The shell is the body of a jumping robot with four legs. Positions are from its middle, angles from the level; both sides and both ends are alike unless stated.
- Leg fittings outside have seats of 125 mm radius. Rings inside, at 163, 333 and 503 mm, are cut to suit the bore and take the screws.
- Screws: M5 pairs, 38 mm apart across the body's axis, at +38° in the planes 163 and 503; at 333, M6 at −9° and −76°, and M4 at +8°.
- Hose grommets for 18 mm holes: +70° at 483, −8° at 369, −80° at 375, +12° at 263 and 403; on top, one 365 ahead and one 470 behind.
- A key must reach valve screws from below, 48 mm off centre at 418 and 462.
- Cover rings sit on the last 18 mm, from 544 to 562.
- A 160 mm vessel lies inside.
- A jump lifts with 2.1 kN, shared by the two planes at 333.
- One a year; no carbon stock.

The seats fix the outside at 250 mm and the cover rings fix the length at 1,124 mm. That leaves wall and material.

With the whole 2.1 kN at mid-span, bending is 2,100 × 666 / 4 = 350 N m. A 2.5 mm wall has a section modulus of about π × 123.75² × 2.5 = 120,000 mm³, so the stress is 3 MPa. Stock phenolic laminate tube is ample, and needs no mandrel or mould for a single piece. It is sawn to length and drilled in a jig.

The screws pass through into the rings, so the laminate needs no threads. Their holes are plain clearance: 5.5 mm for M5, 6.6 for M6 and 4.5 for M4. Eight 10 mm holes in the belly let a key reach the valve screws with the legs left on. The bore stays as supplied, because the rings are cut to it.

The part in FreeCAD (millimetres):

```python
"""Body shell."""

import math
import FreeCAD as App
import Part
from FreeCAD import Vector

SHELL_D = 250
SHELL_WALL = 2.5
SHELL_END = 562
HIP_Y = 333
GIMBAL_SPREAD = 170  # ahead of and behind each hip
GIMBAL_ANGLE = 38
HOOP_SCREW_ANGLE = 8
GROMMET_HOLE = 18
TOP_PORT, HIP_PORT, BELLY_PORT = (70, 150), (-8, 36), (-80, 42)
OUTER_PORT, INNER_PORT = (12, 70), (12, -70)
SPINE_PORTS_Y = (-365, 470)
ISLAND_Y = 440
ISLAND_SCREWS = [(x, y) for x in (-48, 48) for y in (-22, 22)]
KEY_HOLE_D = 10
SWING_LEAN = 28
BRACKET_SEAT_ANGLES = (19, -48)
BASE_SCREW_X = 19
SHELL_R = SHELL_D / 2


def polar(radius, degrees):
    return radius * math.cos(math.radians(degrees)), radius * math.sin(math.radians(degrees))


def radial(radius, degrees, y=0.0):
    """A point at that radius from the body's axis, so many degrees above the level."""
    x, z = polar(radius, degrees)
    return Vector(x, y, z)


BRACKET_SCREW_ANGLES = [angle - SWING_LEAN for angle in BRACKET_SEAT_ANGLES]  # on the shell
CLEAR = {3: 3.4, 4: 4.5, 5: 5.5, 6: 6.6, 8: 8.4, 10: 10.2}
BOTH = (1, -1)


def through_shell(degrees, y, d, offset=0.0):
    at = radial(SHELL_R + 1, degrees, y) + radial(offset, degrees + 90)
    return Part.makeCylinder(d / 2, SHELL_WALL + 5, at, radial(-1, degrees))


def flank(degrees, side):
    return degrees if side > 0 else 180 - degrees


LEG_PORTS = (TOP_PORT, HIP_PORT, BELLY_PORT, OUTER_PORT, INNER_PORT)
PORTS = [(flank(a, side), end * (HIP_Y + out)) for end in BOTH for side in BOTH for a, out in LEG_PORTS] + [(90, y) for y in SPINE_PORTS_Y]
KEY_HOLES = [(-math.degrees(math.acos(x / (SHELL_R - SHELL_WALL / 2))), end * (ISLAND_Y + y)) for end in BOTH for x, y in ISLAND_SCREWS]
SHELL_HOLES = [
    *[through_shell(flank(GIMBAL_ANGLE, side), end * HIP_Y + k * GIMBAL_SPREAD, CLEAR[5], t * BASE_SCREW_X) for end in BOTH for k in BOTH for side in BOTH for t in BOTH],
    *[through_shell(flank(a, side), end * HIP_Y, CLEAR[6]) for end in BOTH for side in BOTH for a in BRACKET_SCREW_ANGLES],
    *[through_shell(flank(HOOP_SCREW_ANGLE, side), end * HIP_Y, CLEAR[4]) for end in BOTH for side in BOTH],
    *[through_shell(a, y, KEY_HOLE_D) for a, y in KEY_HOLES],  # way to the screws of the valve islands, which come out with the legs left on
    *[through_shell(a, y, GROMMET_HOLE) for a, y in PORTS]]

start, axis = Vector(0, -SHELL_END, 0), Vector(0, 1, 0)
shell = Part.makeCylinder(SHELL_R, 2 * SHELL_END, start, axis)
shell = shell.cut(Part.makeCylinder(SHELL_R - SHELL_WALL, 2 * SHELL_END, start, axis))
shell = shell.cut(SHELL_HOLES)

result = shell
Part.show(result)
```
